- The upright of a framed cupboard door on its hinge side; two per cabinet, 600 a year.
- The door closes flush in an opening 633 mm high, with 2 mm gaps above and below and 3 mm beside it.
- Bought concealed hinges, made for 20 mm doors, sit 87 and 546 mm above the opening's lower edge. Each cup needs a 35 mm bore, its rim 6 mm from the door's edge, and is 11.5 mm deep. Its two screws, 3.5 x 16 mm, are 48 mm apart and 6 mm further in than the cup's centre.
- Two cross rails, 70 mm wide and 20 mm thick, meet its inner edge at top and bottom.
- Between them a pine panel, with a 6 mm thick edge 8 mm behind the door's front, moves 4.7 mm in width over a year.
- The door weighs 3 kg; 50 N may hang on its handle, 487 mm from the cups' centres.

The opening less its gaps gives a stile 629 mm long, and the hinges ask for 20 mm of thickness. It is planed pine with upright grain, so the door's height hardly changes.

The cup bores are 12.5 mm deep, 1 mm more than the cups, and leave 7.5 mm of wood at the front. Their far side lies 41 mm from the door's edge. I make the stile 70 mm wide, like the rails, which leaves 17 mm between bore and groove.

One groove along the inner edge, 6.35 mm wide and 12 mm deep, serves both the panel and the rails' tenons, so a single cutter setting does it. The panel stays unglued and can slide deeper or shallower as it moves.

With the hand on the handle, about 32 N m acts over 459 mm between the hinges, or 70 N at each. Spread over the 35 x 11.5 mm of bore wall that the cup touches, that is 0.17 MPa. The two outer corners are rounded to 3 mm and the outer front edges to 2 mm.

The model, in CadQuery:

```python
"""Hinge stile.

It lies along x, with its front on z = 0 and its outer edge on y = 0.
x = 0 is its middle, 316.5 mm above the opening's lower edge; either end may be up.
"""

import cadquery as cq

HEIGHT = 920
BOARD = 20  # thickness of the door's stiles and rails
FRAME = 22  # thickness of the cabinet's rail above the door
TOP_RAIL_T = 25
BOTTOM_RAIL_H = 40
TOE = 95
FRONT_H = 100
GAP = 2
TOP_GAP = 3  # above the front of the drawer over the doors, where the cabinet's top rail sags with a loaded worktop
SILL = TOE + BOTTOM_RAIL_H
MIDDLE_TOP = HEIGHT - TOP_RAIL_T - TOP_GAP - FRONT_H - GAP
LINTEL = MIDDLE_TOP - FRAME
GROOVE_W = 6.35
HINGE_PILOT = 2.2
PILOT_DEPTH = 16
DOOR_H = LINTEL - SILL - 2 * GAP
DOOR_FRAME, DOOR_CORNER, DOOR_R = 70, 3, 2
DOOR_LIP = 8
TENON = 12
CUP_D = 35
CUP_BORE = 12.5
CUP_RIM = 6
CUP_HOLES = [-24, 24]
CUP_HOLES_IN = 6
HINGE_INSET = 85
HINGES = [HINGE_INSET - DOOR_H / 2, DOOR_H / 2 - HINGE_INSET]
CUP_Y = CUP_RIM + CUP_D / 2
CUP_PILOTS = [(x + u, CUP_Y + CUP_HOLES_IN) for x in HINGES for u in CUP_HOLES]


def door_stile():
    groove = cq.Workplane(
        "XY", origin=(0, DOOR_FRAME - TENON, -DOOR_LIP - GROOVE_W)
    ).box(DOOR_H, TENON, GROOVE_W, centered=(True, False, False))
    return (
        cq.Workplane("XY", origin=(0, 0, -BOARD))
        .box(DOOR_H, DOOR_FRAME, BOARD, centered=(True, False, False))
        .edges("|Z and <Y")
        .fillet(DOOR_CORNER)
        .faces(">Z")
        .edges("not >Y")
        .fillet(DOOR_R)
        .cut(groove)
    )


stile = (
    door_stile()
    .copyWorkplane(cq.Workplane("XY", origin=(0, 0, -BOARD)))
    .pushPoints([(x, CUP_Y) for x in HINGES])
    .circle(CUP_D / 2)
    .cutBlind(CUP_BORE)
    .copyWorkplane(cq.Workplane("XY", origin=(0, 0, -BOARD)))
    .pushPoints(CUP_PILOTS)
    .circle(HINGE_PILOT / 2)
    .cutBlind(PILOT_DEPTH)
)

result = stile
```
